The bell links three rotating things in a drone's outrunner motor: magnet ring, shaft and propeller. Let z = 0 be the face that the propeller sits on, with z up.

Propeller: a clamp 72 × 20 mm, held by four M3 screws at (±9, ±3.5) that reach 5.5 mm into the bell. Shaft: a 7.05 mm seat below a 10 mm head, which rests on z = 0. A spring, 9.5 mm across, presses up on the bell at z = −7.4, round the shaft. Magnet ring: 67 mm outside, 64.4 mm inside, top at z = −4.5.

The stator's top is at z = −8. Its windings reach z = −5.5 between radii 21 and 28.5 mm, and need cooling air.

Speed is 5,670 rpm, thrust 93 N, peak torque 3 N·m. It works outdoors up to 50 °C. Make 480 a year.

Runout at 5,670 rpm matters most, so spigot and shaft bore are turned in one chucking, from 6061. Milling then opens the coil room and the slots.

The 64.35 mm spigot enters the magnet ring, and a 67 mm shoulder rests on the ring's top. The shaft's seat presses into a 7 mm bore with 0.05 mm of interference. Thrust passes from the propeller's screws through the hub to the shaft's head, so the outer web carries only the ring and its torque.

The coil room is 4 mm deep, which clears the windings by 2.5 mm and leaves a 3 mm web at the centre. Twelve slots, 9 mm wide, cut through the spigot and open in a 1.5 mm gap between the ring and the 69 mm lip. Air leaves there. A 29 mm hub stays solid round the M3 threads, which run 7 mm deep. The top falls by 1 mm outside a 50 mm flat seat.

The part in FreeCAD (millimetres):

```python
"""Motor bell. z is up; the propeller's face, z = 0 in the brief, lies at z = 44 here."""

import FreeCAD as App
import Part
from FreeCAD import Vector

BEARING_W = 6
BEARING_Z = (9, 30)
RING_D = 67
RING_T = 1.3
RING_TOP = 39.5
BELL_D, BELL_TOP, BELL_LIP, BELL_SPIGOT, BELL_CROWN = 69, 44, 41, 37, 1
BELL_HUB_D, BELL_RIM_ID, BELL_NOSE_D, BELL_SEAT_D = 29, 60, 9.5, 50
VENTS, VENT_W = 12, 9
GLUE_GAP = 0.05
BELL_BORE = 7
WAVE_GAP = 0.6
HUB_SCREW = (9, 3.5)


def quarters(x, y):
    return sorted({(sx * x, sy * y) for sx in (1, -1) for sy in (1, -1)})


def bore(d, depth, x=0, y=0):
    return Part.makeCylinder(d / 2, depth, Vector(x, y, BELL_TOP - depth))


BASE_TOP = BEARING_Z[1] + BEARING_W
BELL_SPIGOT_D = RING_D - 2 * RING_T - GLUE_GAP
BELL_NOSE_Z = BASE_TOP + WAVE_GAP
BELL_OUTSIDE = [(BELL_NOSE_D / 2, BELL_NOSE_Z), (BELL_NOSE_D / 2, BELL_SPIGOT), (BELL_SPIGOT_D / 2 - 0.3, BELL_SPIGOT), (BELL_SPIGOT_D / 2, BELL_SPIGOT + 0.3),
                (BELL_SPIGOT_D / 2, RING_TOP), (RING_D / 2, RING_TOP), (RING_D / 2, BELL_LIP), (BELL_D / 2, BELL_LIP),
                (BELL_D / 2, BELL_TOP - BELL_CROWN - 0.5), (BELL_D / 2 - 0.5, BELL_TOP - BELL_CROWN), (BELL_SEAT_D / 2, BELL_TOP)]

profile = [(0, BELL_NOSE_Z), *BELL_OUTSIDE, (0, BELL_TOP), (0, BELL_NOSE_Z)]
face = Part.Face(Part.makePolygon([Vector(r, 0, z) for r, z in profile]))
bell = face.revolve(Vector(0, 0, 0), Vector(0, 0, 1), 360)

# room for the coils, and cooling slots under the lip
height = BELL_LIP - BELL_SPIGOT
vent_l = BELL_D - BELL_RIM_ID + 2
vent = Part.makeBox(vent_l, VENT_W, height, Vector(BELL_RIM_ID / 2 - vent_l / 2, -VENT_W / 2, BELL_SPIGOT))
vents = [vent.rotated(Vector(0, 0, 0), Vector(0, 0, 1), i * 360 / VENTS) for i in range(VENTS)]
room = Part.makeCylinder(BELL_RIM_ID / 2, height, Vector(0, 0, BELL_SPIGOT)).multiFuse(vents).removeSplitter()
room = room.cut(Part.makeCylinder(BELL_HUB_D / 2, height, Vector(0, 0, BELL_SPIGOT)))
bell = bell.cut(room)

bell = bell.cut(bore(BELL_BORE, BELL_TOP - BELL_NOSE_Z))
for x, y in quarters(*HUB_SCREW):
    bell = bell.cut(bore(3, BELL_TOP - BELL_SPIGOT, x, y))

result = bell.removeSplitter()
Part.show(result)
```
